Seal a box receptacle to the cast pedestal on top of a servo motor. The joint must hold to IP67 against coolant and oil, on a warm housing.

All sizes are from the receptacle's centre. The pedestal's top is a flat 42 mm square with a 33 mm round opening. The receptacle's base is 41.3 mm square, and its round body, 31.75 mm across, passes down through the joint. Four M3 screws on a 31.75 mm square clamp the base. Nothing else sets the gap between the two faces, and nothing may stick out beyond the pedestal. We build 12,000 motors a year, with one such joint in each.

Oil and coolant point to nitrile rubber. The part is flat, so a steel-rule die cuts it from sheet in one stroke.

I take 1 mm sheet. The screws squeeze it to about 0.8 mm, a fifth, which takes up the roughness of both faces. Rubber keeps its volume, so it spreads sideways as it thins.

The outline is 40 mm square, with 3 mm corners, and so lies 1 mm inside the pedestal's edge all round. The opening is 32.75 mm, 0.5 mm clear of the receptacle's body all round, so the body doesn't drag the rubber down as it goes in. At the middle of each side that leaves a band 3.6 mm wide. Squeezed by a fifth, this band spreads to about 4.5 mm, or by some 0.5 mm at each edge, and stays within the pedestal. Toward the corners the rubber is wider and spreads more; the average round the opening and the outline is about 0.7 mm, still less than the 1 mm there is. Cut flush with the 42 mm pedestal, the band would be 4.6 mm wide, spread to about 5.8 mm and bulge some 0.6 mm beyond the pedestal, where nothing may stick out. The screw holes are 3.4 mm and lie outside the opening, with 4.4 mm of rubber between, so water that creeps down a screw still meets a seal.

The part in CadQuery (millimetres):

```python
"""Power gasket."""

import cadquery as cq

clearance_d = {2: 2.2, 2.5: 2.7, 3: 3.4, 4: 4.5, 5: 5.5, 8: 9}
gasket_sheet = 1
power_shell = (34.9, 41.3, 31.75, 30, 31.75)  # MS3102A22-22P, 1 3/8-18 UNEF
pedestal_top = 42
pedestal_r = 3
spread_room = 1  # inside the pedestal's edge, for the squeezed rubber

shell = power_shell
wide = pedestal_top - 2 * spread_room

result = (
    cq.Workplane("XY")
    .box(wide, wide, gasket_sheet, centered=(True, True, False))
    .edges("|Z")
    .fillet(pedestal_r)
    .faces(">Z")
    .workplane(origin=(0, 0, gasket_sheet))
    .hole(shell[4] + 1)
    .faces(">Z")
    .workplane(origin=(0, 0, gasket_sheet))
    .rarray(shell[2], shell[2], 2, 2)
    .hole(clearance_d[3])
)
```
